The wrap closes a soft rehabilitation glove round hands up to 89 mm wide and about 30 mm thick, and carries an 80 x 32 mm air box on the back of the wrist. Take a datum at the wrist edge on the middle finger's line, with x toward the thumb and y toward the fingertips: the panel for the back of the hand joins along a straight line from (-66, 87) to (94, 74), and the box is centred at (-1, 17.5). Tape 20 mm wide is folded over every other edge, a hook patch goes on the little-finger side and its loop counterpart on the thumb side. It lies against sweating skin, and 20,000 are needed a year.

A hand 89 mm wide and 30 mm thick measures about 2 × 59 + π × 30 = 212 mm round. I make the wrap 285 mm across its two wings, which leaves some 70 mm of overlap for hook and loop.

It is one flat piece of 2 mm fabric, cut from the roll with a steel-rule die. The die makes any outline at the same cost, so the wings can have the shape that they need. The thumb-side wing is the deeper one, because it is the landing for the hook patch, and the wearer won't always close it at the same height.

The corners at the wings' ends are rounded by at least 20 mm, so that the edge tape goes round them without pleats. The top edge is cut straight along the joining line, for a flat seam against the hand.

The model, in FreeCAD:

```python
"""Wrap."""

import math
import FreeCAD as App
import Part
from FreeCAD import Vector

CLOTH_T = 2  # thickness of the fabric
SEAM_Y, SEAM_SLOPE = 81.5, -0.08  # cross seam
WRAP_EDGE = [(-63.5, 92), (-96, 55, 150), (-153, 15, 28), (-141, -30, 22), (-90, -9, 58), (-27, 5, 68), (20, -7, 100),
             (109, -57, 40), (148, -9, 36), (112, 46, 100), (94, 77.5)]
BINDING_FOLD = 1.5


def seam(x):
    return (x, SEAM_Y + SEAM_SLOPE * x)


def course(corners):
    """Closed lines through the corners, each rounded by its radius."""
    points, edges, turns = [Vector(*c[:2]) for c in corners], [], []
    for k, (c, p) in enumerate(zip(corners, points)):
        if len(c) < 3:
            turns.append((p, p))
            continue
        u, v = (points[k - 1] - p).normalize(), (points[(k + 1) % len(points)] - p).normalize()
        half = u.getAngle(v) / 2
        a, b = p + u * (c[2] / math.tan(half)), p + v * (c[2] / math.tan(half))
        turns.append((a, b, p + (u + v).normalize() * (c[2] / math.sin(half) - c[2])))
    for k, s in enumerate(turns):
        if len(s) == 3:
            edges.append(Part.Arc(s[0], s[2], s[1]).toShape())
        edges.append(Part.LineSegment(s[1], turns[(k + 1) % len(turns)][0]).toShape())
    return Part.Wire(edges)


def patch(corners):
    return Part.Face(course(corners))


def moved_left(corners, by):
    """The same course, moved to its left."""
    points, out = [Vector(*c[:2]) for c in corners], []
    for k, (c, p) in enumerate(zip(corners, points)):
        u = (p - points[k - 1] if k else points[1] - p).normalize()
        v = (points[k + 1] - p).normalize() if k < len(points) - 1 else u
        q = p + Vector(-u.y - v.y, u.x + v.x, 0) * (by / (1 + u.dot(v)))
        out.append((q.x, q.y, *(r - math.copysign(by, by * u.cross(v).z) for r in c[2:])))
    return out


def left_of(a, b, reach=400):
    """All that lies to the left of the line from a to b."""
    a, way = Vector(*a), (Vector(*b) - Vector(*a)).normalize() * reach
    left = Vector(-way.y, way.x, 0)
    return patch([(p.x, p.y) for p in (a - way, a + way, a + way + left, a - way + left)])


BELOW_SEAM = left_of(seam(1), seam(0))
INSIDE_FOLD = moved_left(WRAP_EDGE, BINDING_FOLD)

up = Vector(0, 0, CLOTH_T)
wrap = patch(INSIDE_FOLD).extrude(up).common(BELOW_SEAM.extrude(up))

result = wrap
Part.show(result)
```
